Two long rails form the sides of the deck on which a vacuum chamber stands, 900 mm above a laboratory floor. We need 80 a year.

Positions run along the rail from the chamber's axis. The rail rests on three legs, 30 mm square, centred at -485, 210 and 485 mm, with their tops 870 above the floor. Five cross members, also 30 mm square and flush with the deck, butt against its inner side at -485, -306, -123, 123 and 485. Bought corner brackets make the joints, with M6 screws in sliding nuts for slot 8.

The chamber's weight arrives at -123 and 123. With a 200 N push at the lid, one rail carries up to 560 N. A seized pump rotor is estimated to bend a deck member with 264 N m, still to be tested.

Instruments get added round the chamber for years, and nobody should have to drill for them. The stand may be at most 1150 mm long.

A plain rail would need a new hole for every instrument. Slotted 30 x 30 aluminium profile takes a nut anywhere along its length, and a saw cut at each end is all the work it needs.

The rail is one 1000 mm piece that runs over all three legs and ends flush with the outer two. The load goes down into the leg ends, and the brackets there only keep the joints square. Because nothing covers the rail's ends, sliding nuts can be fed into the top and outer slots later.

The longest span is 695 mm between leg centres. Taking the whole 560 N at its middle, which is harsher than the real case, gives 560 x 695/4 = 97 N m. Over a section modulus of about 2470 mm³ that is 39 MPa. The estimated 264 N m from a seized rotor gives 107 MPa, still under the 170 MPa yield of 6063-T6.

The part in FreeCAD (millimetres):

```python
"""Top rail, drawn along z: z = 0 is its end at -500 mm from the chamber's axis."""

import FreeCAD as App
import Part
from FreeCAD import Vector

BAR, BAR_R, SLOT, SLOT_LIP, SLOT_ROOM, SLOT_DEPTH, CORE_HOLE = 30, 2, 8.2, 2.2, 16.5, 9, 6.8
RAIL_L = 1000
SLOT_BEVEL = 4
length = RAIL_L

h, floor = BAR / 2, BAR / 2 - SLOT_DEPTH
half = [(h, SLOT / 2), (h - SLOT_LIP, SLOT / 2), (h - SLOT_LIP, SLOT_ROOM / 2), (floor + SLOT_BEVEL, SLOT_ROOM / 2),
        (floor, SLOT_ROOM / 2 - SLOT_BEVEL)]

bar = Part.makeBox(BAR, BAR, length, Vector(-h, -h, 0))
bar = bar.makeFillet(BAR_R, [e for e in bar.Edges if e.BoundBox.ZLength > length / 2])

points = [Vector(x, y, 0) for x, y in half + [(x, -y) for x, y in reversed(half)]]
slot = Part.Face(Part.makePolygon(points + points[:1])).extrude(Vector(0, 0, length))
slots = [slot.rotated(Vector(0, 0, 0), Vector(0, 0, 1), 90 * i) for i in range(4)]
core = Part.makeCylinder(CORE_HOLE / 2, length)

result = bar.cut(slots + [core])
Part.show(result)
```
